On a toy's small motor (11,000 rpm free, 2 mN m at stall) this gear drives a 24-tooth face gear of module 0.5 at a reduction of 24 to 9. The motor's 2 mm plain shaft stands out 10 mm from its front face, past a boss 1.7 mm high; the face gear's teeth lie 6.3 to 7.3 mm from that face, with crests 2 mm and roots 3 mm from the shaft's axis, and another gear turns 10.6 mm from the face. The part is fitted in the factory, runs in grease, and is needed 100,000 times a year.

The ratio fixes nine teeth, and the 2 mm shaft leaves little material under them. Unshifted, the roots would lie 0.64 mm from the bore. A profile shift of 0.4 moves them out to 0.84 mm and reduces the undercut. The tip radius is held to 2.85 mm, 0.15 short of the face gear's roots.

I mould it in PA6, which is tough enough to be pressed on. The bore is 1.97 mm with three ribs that the shaft crushes, so the grip depends less on the mould's exact size. Teeth and bore lie wholly in one mould half, and the gate is on the end face.

The teeth are 6 mm long, from 4 to 10 mm off the motor, well past the mesh on both sides. A flat anvil can therefore press the gear on until it is flush with the shaft's end. A hub, 3.6 mm thick and 1.9 long, guides the shaft in through a 2.05 mm bore, and ends 0.4 mm from the motor's boss.

CAD program (build123d, mm):

```python
"""Motor pinion. Pressed on with a flat anvil until that meets the shaft's end. The hub pilots it, and keeps it in mesh should it ever slip toward the motor.

z = 0 is the teeth's end nearer the motor, 4 mm from the motor's front face; z runs away from the motor, and the shaft ends at z = 6."""

import math
from build123d import *

BORE_TIGHT, CRUSH = 0.03, 0.2  # interference of a gear's bore on its steel shaft, and of the ribs in it
PIN_PLAY = 0.1
LEAD_IN = 0.3
BOX_MODULE = 0.5
PINION_TEETH = 9
PINION_SHIFT = 0.4
PINION_TIP_R = 2.85
PINION_W = 6
PINION_HUB = (3.6, 1.9)
BORE_LEAD = 0.2
MOTOR_SHAFT_D = 2
BASE = (Align.CENTER, Align.CENTER, Align.MIN)


def polar(radius, angle):
    return radius * math.cos(angle), radius * math.sin(angle)


def ribbed_bore(section, shaft, ribs):
    """A bore's section with V ribs that a shaft of this size crushes; the first rib is on +y."""
    with BuildSketch() as bore:
        add(section)
        with PolarLocations((shaft - CRUSH) / 2 + LEAD_IN, ribs, start_angle=90):
            RegularPolygon(LEAD_IN, 4, mode=Mode.SUBTRACT)
    return bore.sketch


def half_tooth(module, teeth, shift, radius):
    """Half the angle that a 20 degree involute tooth spans at this radius."""
    rack = math.radians(20)
    roll = math.acos(min(1, module * teeth / 2 * math.cos(rack) / radius))
    return (math.pi / 2 + 2 * shift * math.tan(rack)) / teeth + math.tan(rack) - rack - math.tan(roll) + roll


def gear_outline(module, teeth, shift=0, tip=None, gap_first=False, depth=1.25):
    """Involute spur gear with a tooth, or a gap, on +x. Roots are round, depth modules down; each tooth is 0.12 module thin, for backlash."""
    pitch = module * teeth / 2
    root, tip = pitch + module * (shift - depth), tip or pitch + module * (1 + shift)
    foot = max(pitch * math.cos(math.radians(20)), root + 0.45 * module)
    radii = (root + 0.25 * module, foot, (foot + tip) / 2, tip)
    halves = [half_tooth(module, teeth, shift, r) - 0.06 * module / pitch for r in radii]
    up, down = ([polar(r, side * h) for r, h in zip(radii, halves)] for side in (-1, 1))
    with BuildLine() as tooth:
        Line(up[0], up[1])
        ThreePointArc(*up[1:])
        Line(up[3], down[3])
        ThreePointArc(*down[:0:-1])
        Line(down[1], down[0])
        ThreePointArc(down[0], polar(root, math.pi / teeth), polar(radii[0], 2 * math.pi / teeth - halves[0]))
    with BuildSketch() as outline:
        make_face([edge.rotate(Axis.Z, (k + gap_first / 2) * 360 / teeth) for k in range(teeth) for edge in tooth.edges()])
    return outline.sketch


def pinion_pilot():
    """Chamfer, clearance bore and ramp that lead the motor's shaft into the pinion."""
    r, mouth, ramp = (MOTOR_SHAFT_D + PIN_PLAY / 2) / 2, -PINION_HUB[1], 2 * LEAD_IN
    with BuildPart() as pilot:
        with BuildSketch(Plane.XZ):
            Polygon((0, mouth), (r + BORE_LEAD, mouth), (r, mouth + BORE_LEAD), (r, 0), (r - CRUSH, ramp), (0, ramp), align=None)
        revolve(axis=Axis.Z)
    return pilot.part


hub_d, hub_length = PINION_HUB
with BuildSketch() as bore:
    Circle((MOTOR_SHAFT_D - BORE_TIGHT) / 2)
with BuildPart() as pinion:
    extrude(gear_outline(BOX_MODULE, PINION_TEETH, PINION_SHIFT, PINION_TIP_R), PINION_W, dir=(0, 0, 1))
    Cylinder(hub_d / 2, hub_length, align=BASE, rotation=(180, 0, 0))
    extrude(ribbed_bore(bore.sketch, MOTOR_SHAFT_D, 3), PINION_W, dir=(0, 0, 1), mode=Mode.SUBTRACT)
    add(pinion_pilot(), mode=Mode.SUBTRACT)

result = pinion.part
```
